Shoulder, elbow, turret and flippers of a tracked bomb-disposal robot are each driven through a bronze wheel of module 2 with 27 teeth, 16 mm wide and 3.64 mm thick at the pitch line, made for a one-start right-hand worm; this part is that worm, and its axis passes 36 mm from the wheel's. Measured along it from the wheel's middle, two bearings of 15 mm bore, 9 or 11.75 mm wide, have their inward faces at -22 and +24 mm, and from the plus side comes a motor shaft with a hexagon 9.92 mm across flats, between +25 and +35.5 mm, whose own bearings must stay free of side load. The hardest joint peaks at 190 Nm on the wheel and 18 Nm from the motor, in either direction and in grease, and 400 pieces are needed a year.

The centres settle the pitch diameter: 2 × 36 - 54 = 18 mm. At 190 Nm the wheel pushes along the worm with 190 / 0.027 = 7.0 kN, while its teeth slide across the thread all the time. That calls for hard, smooth steel against the bronze, so the worm is turned from 42CrMo4, and its thread is cut, induction hardened and polished.

- **Thread:** 23 mm long and 22 mm across. The bronze tooth takes 58 % of the pitch, so the steel thread is left about 2.5 mm thick at the pitch line, as steel is the stronger of the two.
- **Collars:** 19 mm across at -22 and +24 mm, to pass the thrust to the bearings in both directions.
- **Seats:** ground to 14.98 mm, so that the bearings slide on.
- **Drive:** a broached hexagon socket, 10 mm across and 10.5 deep, in the tail. Its 0.08 mm of play lets the motor's shaft float. The wall at its corners is still 1.7 mm.

The part in build123d (millimetres):

```python
"""Worm."""

import math
from build123d import *

WORM_MODULE, JAW_MODULE, WORM_D, WORM_HALF = 2, 1.5, 18, 11.5
WORM_SEAT, WORM_END, WORM_NEAR, WORM_TAIL = 22, 33, 24, 35  # its bearing seats, on the minus side and toward the motor
WHEEL_SHARE = {WORM_MODULE: 0.58, JAW_MODULE: 0.5}  # of the pitch, that a bronze tooth fills
HEAVY_HEX, LIGHT_HEX, HEX_DEPTH, CHIP_ROOM = 10, 7, 10.5, 1.5  # the motors' 12 and 8 mm shafts end in hexagons, which float in the worms' tails
CUT = Mode.SUBTRACT


def contour(profile):
    """A lathe profile of (diameter, z, corner) as runs of (radius, z): two points a line, three an arc. A corner is a chamfer, or a radius if negative."""
    profile = [p for p, before in zip(profile, profile[-1:] + profile) if p[:2] != before[:2]]
    points, turns = [Vector(p[0] / 2, p[1]) for p in profile], []
    for k, p in enumerate(points):
        size = profile[k][2] if len(profile[k]) > 2 else 0
        a, b = (points[k - 1] - p).normalized(), (points[(k + 1) % len(points)] - p).normalized()
        half = math.radians(a.get_angle(b)) / 2
        if size < 0:
            reach = -size / math.tan(half)
            turns.append([p + a * reach, p + (a + b).normalized() * (size - size / math.sin(half)), p + b * reach])
        else:
            turns.append([p + a * size, p + b * size] if size else [p])
    runs = []
    for turn, after in zip(turns, turns[1:] + turns[:1]):
        runs += [turn] * (len(turn) > 1) + [[turn[-1], after[0]]] * ((turn[-1] - after[0]).length > 1e-6)
    return [[(p.X, p.Y) for p in run] for run in runs]


def turned(profile, mode=Mode.ADD, plane=Plane.XZ):
    with BuildSketch(plane) as section:
        with BuildLine():
            for run in contour(profile):
                ThreePointArc(*run) if len(run) == 3 else Line(*run)
        make_face()
    revolve(section.sketch, Axis(plane.origin, plane.y_dir), mode=mode)


def sleeve(bore, outside, start, end, edge=0.3):
    return [(bore, start, edge), (outside, start, edge), (outside, end, edge), (bore, end, edge)]


def outline(*points, mode=Mode.ADD):
    area = sum(a[0] * b[1] - b[0] * a[1] for a, b in zip(points, points[1:] + points[:1]))
    Polygon(*(points if area > 0 else points[::-1]), align=None, mode=mode)


def hexagon_hole(flats, start, end):
    with BuildSketch(Plane.XY.offset(start)) as hexagon:
        RegularPolygon(flats / 2, 6, major_radius=False)
    extrude(hexagon.sketch, end - start, mode=CUT)


WORM_PLAY, FLANK = 0.15, math.tan(math.radians(20))
JOURNAL = 14.98
WORM_TIP = WORM_D + 2 * WORM_MODULE


def tail_bore(flats, end):
    return [(flats - 0.1, end, 0.5), (flats - 0.1, end - HEX_DEPTH - CHIP_ROOM), (0, end - HEX_DEPTH - CHIP_ROOM)]


WORM_BODY = [(0, -WORM_END), (JOURNAL, -WORM_END, 0.5), (JOURNAL, -WORM_SEAT), (19, -WORM_SEAT), (19, -19.5), (12.8, -19.5), (12.8, -WORM_HALF), (WORM_TIP, -WORM_HALF), (WORM_TIP, WORM_HALF), (12.8, WORM_HALF),
             (12.8, 20.5), (19, 23.6), (19, WORM_NEAR), (JOURNAL, WORM_NEAR), (JOURNAL, WORM_TAIL, 0.5)]
WORM, WRIST_WORM = (WORM_BODY + tail_bore(flats, WORM_TAIL) for flats in (HEAVY_HEX, LIGHT_HEX))


def groove_floor(module):
    return math.pi * module * WHEEL_SHARE[module] + WORM_PLAY - 2.5 * module * FLANK


profile = WORM
end = WORM_TAIL
module = WORM_MODULE
flats = HEAVY_HEX

lead, root, top, floor = math.pi * module, WORM_D / 2 - 1.25 * module, WORM_D / 2 + module + 0.5, groove_floor(module) / 2
rise, turns = (top - root) * FLANK, math.ceil((WORM_HALF + lead / 2) / lead)
with BuildPart() as one_turn:
    with BuildLine() as path:
        Helix(lead, lead, WORM_D / 2)
    with BuildSketch(Plane.XZ):
        outline((root, -floor), (top, -floor - rise), (top, floor + rise), (root, floor))
    sweep(path=path.line, is_frenet=True)
with BuildPart() as thread:
    turned(sleeve(0, WORM_D + 2 * module, -WORM_HALF, WORM_HALF, 0), plane=Plane.YZ)
    for k in range(-turns, turns):
        add(Pos(0, 0, k * lead) * one_turn.part, mode=CUT)
with BuildPart() as piece:
    turned([p for p in profile if p[0] < WORM_D + 2 * module], plane=Plane.YZ)
    add(thread.part)
    hexagon_hole(flats, end - HEX_DEPTH, end)

result = piece.part
```
